When an arm is plugged into our drone, its power and signal contacts must mate by themselves. This part holds the arm's half of them, in the end of a tubular spigot with a 35.8 mm bore and a 39.9 mm outside. It must not be pushed into the spigot by the mating force. Measured from the arm's axis, two power pins with 5.5 mm bodies sit 2 mm below it and 8 mm to each side. A six-pin header, 5.1 mm high and 7.7 mm wide, sits 7.5 mm above. The pins stand out 8.5 and 6 mm. The opposite half is a round nose, 31.6 mm at its root and 13 mm long, with a 4.4 mm guide hole 11.5 mm below the axis. On arms of the other spin both halves are turned by 180°, and a wrong arm must stop before any contact touches. The contacts are rated at 60 A. Expect warmth and damp. We need 900 a year.

Insulation, warmth and 900 pieces a year point to a moulding in PBT-GF30. The contacts sit at the bottom of a shroud 13 mm deep, so the longest pins end 4.5 mm below its rim.

The shroud is 35.6 mm outside, an easy fit in the bore, with 1.6 mm walls that taper for the mould. A lip, 1.5 mm thick and 38.6 mm across, rests on the spigot's end and takes the mating force. It stays inside the spigot's 39.9 mm outline. Glue in the bore keeps the carrier from turning, and from being pulled out when the arm is unplugged.

The contacts are glued into sleeves 7 mm deep, with 0.2 mm of room on the diameter.

A 4 mm guide post runs the full 13 mm and ends in a cone. It enters its hole 4.5 mm before the longest pins arrive. If the opposite nose is upside down, the post meets a solid face instead, and the 8.5 mm pins stay clear.

The part in OpenSCAD (millimetres):

```openscad
// Plug carrier. Its mating face is z = 0, at the bottom of a shroud; the guide post finds its hole before the contacts meet.
//
// z is the arm's axis and points toward the motor; what the brief calls above lies toward -x.

$fn = 180;

GLUE = 0.4;  // on a diameter; half as much between machined or moulded faces
DRAFT = 0.01;  // a slope, on moulded walls
PILOT_BORE = 35.8;
LEAD_IN = 0.5;
CARRIER_LIP = 1.5;
CARRIER_WALL = 1.6;
CARRIER_SEAT = 7;
SHROUD_L = 13;
BULLET_D = 5.5;
BULLET_Y = 8;
BULLET_Z = -2;
SIGNAL_Z = 7.5;
GUIDE_Z = -11.5;
GUIDE_D = 4;
SIGNAL_BODY = [5.1, 7.7];
eps = 0.01;

// A solid of revolution about z from [radius, z] corners.
module turned(profile) {
    rotate_extrude() polygon(profile);
}

BULLETS = [[-BULLET_Z, -BULLET_Y], [-BULLET_Z, BULLET_Y]];

// The taper is in degrees and narrows the seats upward.
module contact_seats(h, wall = 0, taper = 0) {
    inset = h * tan(taper);
    bullet_r = (BULLET_D + GLUE / 2) / 2 + wall;
    corner_r = wall + 0.1;
    corner = [for (size = SIGNAL_BODY) (size + GLUE / 2) / 2 + wall - corner_r];

    for (p = BULLETS)
        translate(p) cylinder(h = h, r1 = bullet_r, r2 = bullet_r - inset);
    translate([-SIGNAL_Z, 0, 0])
        hull()
            for (x = [-1, 1], y = [-1, 1])
                translate([x * corner[0], y * corner[1], 0])
                    cylinder(h = h, r1 = corner_r, r2 = corner_r - inset);
}

SHROUD_R = (PILOT_BORE - GLUE / 2) / 2;

module shroud_room() {
    r = SHROUD_R - CARRIER_WALL;
    turned([
        [0, 0],
        [r - SHROUD_L * DRAFT, 0],
        [r, LEAD_IN - SHROUD_L],
        [r + LEAD_IN, -SHROUD_L],
        [r + LEAD_IN, -SHROUD_L - eps],
        [0, -SHROUD_L - eps]
    ]);
}

module shroud() {
    r = SHROUD_R;
    w = CARRIER_WALL;
    lip = CARRIER_LIP - SHROUD_L;
    turned([
        [0, -SHROUD_L],
        [r + 1.5, -SHROUD_L],
        [r + 1.5, lip],
        [r, lip],
        [r - SHROUD_L * DRAFT, w - LEAD_IN],
        [r - SHROUD_L * DRAFT - LEAD_IN, w],
        [0, w]
    ]);
}

module guide_post() {
    turned([
        [0, eps],
        [GUIDE_D / 2, eps],
        [GUIDE_D / 2, 0],
        [GUIDE_D / 2 - 10 * DRAFT, -10],
        [1, -SHROUD_L],
        [0, -SHROUD_L]
    ]);
}

union() {
    difference() {
        union() {
            difference() {
                shroud();
                shroud_room();
            }
            contact_seats(CARRIER_SEAT, CARRIER_WALL, taper = 1);
        }
        translate([0, 0, -eps]) contact_seats(CARRIER_SEAT + 2 * eps);
    }
    translate([-GUIDE_Z, 0, 0]) guide_post();
}
```
